Inside a robot's wrist hub, a short shaft takes a belt pulley's turning to the wave generator of a reducer. The datum is the inner face of the first bearing, with z toward the pulley.

- Ball bearing 10 × 19 × 5 at z = 0 to 5; lip seal for a 10 mm shaft at z = 6 to 10; ball bearing 8 × 19 × 6 at z = 13 to 19. Bearings go on from the pulley's end, and a spring preloads them with 60 N through their outer rings.
- Pulley: bore 8 mm with a flat 3.2 mm from the centre, from z = 19 to 27. A 2 mm web with a 4.5 mm hole closes it there, and carries the head of an end screw.
- Wave generator: the same bore and flat, 4.7 mm deep behind its face at z = −2, with an M4 thread beyond.
- Peak torque 1 N m; up to 6,300 rpm.
- Grease on one side of the seal, a dry belt on the other.
- 3,000 a year.

The neighbours set most diameters; what is left is how to hold everything. One long M4 screw does it. It passes through a 4.5 mm bore, enters the wave generator's thread, and draws generator and pulley toward each other. Its thread takes thread-locker, which also keeps grease out of the bore; otherwise it could creep past the seal to the belt.

A 12.5 mm collar from z = −2 to 0 stops the generator on one side and the first bearing on the other. The second bearing is clamped between the pulley and the shoulder at z = 13. Its 8 mm seat ends 0.3 mm short of the bearing's face, so that the pulley presses on the ring and not on the shaft.

The shaft is turned from C45. The seal's track is 9.96 mm across, so the first bearing slides over it to its tighter seat, and is induction hardened against wear. Both bearing seats are ground 0.004 mm over size.

In the hollow 8 mm section, 1 N m gives about 11 MPa. The wall under each flat is only 0.95 mm, its weakest place.

The part in OpenSCAD (millimetres):

```openscad
// Bend shaft. z points toward the pulley, as in the brief, but the brief's datum, the first bearing's inner face, is at z = -15 here.

$fn = 96;
eps = 0.01;

LEAD_IN = 0.5;  // the largest chamfer on an edge
SLIP = 0.04;
SMALL_SNUG = 0.004;
NIP = 0.3;
CLEARANCE = 4.5;  // for M4
HUB_BEARING_BORE = 10;
HUB_BEARING_WIDTH = 5;
PULLEY_BEARING_BORE = 8;
PULLEY_BEARING_WIDTH = 6;
HUB_SEAL_BORE = 10;
FORE_FLOOR = 61;
HUB_T = 4;
HUB_L = 19;
// where a pulley or the wave generator sits
SHAFT_END = 8;
SHAFT_END_L = 8;
SHAFT_FLAT = 3.2;
WAVE_SEAT = 4.5;
GEAR_LID = 45;

HUB_END = HUB_T - HUB_L;  // the hub's inner end, where the first bearing begins
EAR_FACE = GEAR_LID - FORE_FLOOR;  // the wave generator's face lies 1 mm beyond EAR_FACE
WAVE_FACE = EAR_FACE - 1;
HUB_OUTER = HUB_T - PULLEY_BEARING_WIDTH;
SHAFT_TIP = HUB_T + SHAFT_END_L;
COLLAR_D = 12.5;

START = WAVE_FACE - WAVE_SEAT;
END = SHAFT_TIP - NIP;
COLLAR_CHAMFER = 0.4;  // on the hub bearing's side
SEAL_CHAMFER = 0.3;

// The outside, with every sharp edge chamfered.
module turned() {
    end_r = (SHAFT_END - 0.02) / 2;
    collar_r = COLLAR_D / 2;
    hub_r = (HUB_BEARING_BORE + SMALL_SNUG) / 2;
    seal_r = (HUB_SEAL_BORE - SLIP) / 2;
    pulley_r = (PULLEY_BEARING_BORE + SMALL_SNUG) / 2;

    rotate_extrude()
        polygon([
            [0, START],
            // wave generator seat
            [end_r - LEAD_IN, START],
            [end_r, START + LEAD_IN],
            [end_r, WAVE_FACE],
            // collar
            [collar_r - LEAD_IN, WAVE_FACE],
            [collar_r, WAVE_FACE + LEAD_IN],
            [collar_r, HUB_END - COLLAR_CHAMFER],
            [collar_r - COLLAR_CHAMFER, HUB_END],
            // hub bearing
            [hub_r, HUB_END],
            [hub_r, HUB_END + HUB_BEARING_WIDTH],
            // hub seal
            [seal_r, HUB_END + HUB_BEARING_WIDTH],
            [seal_r, HUB_OUTER - SEAL_CHAMFER],
            [seal_r - SEAL_CHAMFER, HUB_OUTER],
            // pulley bearing
            [pulley_r, HUB_OUTER],
            [pulley_r, HUB_T - NIP],
            // pulley seat
            [end_r, HUB_T - NIP],
            [end_r, END - LEAD_IN],
            [end_r - LEAD_IN, END],
            [0, END]
        ]);
}

// What a flat on the +X side takes away, centred on height z.
module flat(z, length = 40, width = 20, rise = 2) {
    translate([SHAFT_FLAT, -length / 2, z - width / 2])
        cube([rise, length, width]);
}

difference() {
    turned();

    flat(HUB_T - NIP + 10);
    flat(EAR_FACE - 11);

    // one screw draws pulley and wave generator onto the bend shaft
    translate([0, 0, START - eps])
        cylinder(d = CLEARANCE, h = END - START + 2 * eps);
}
```
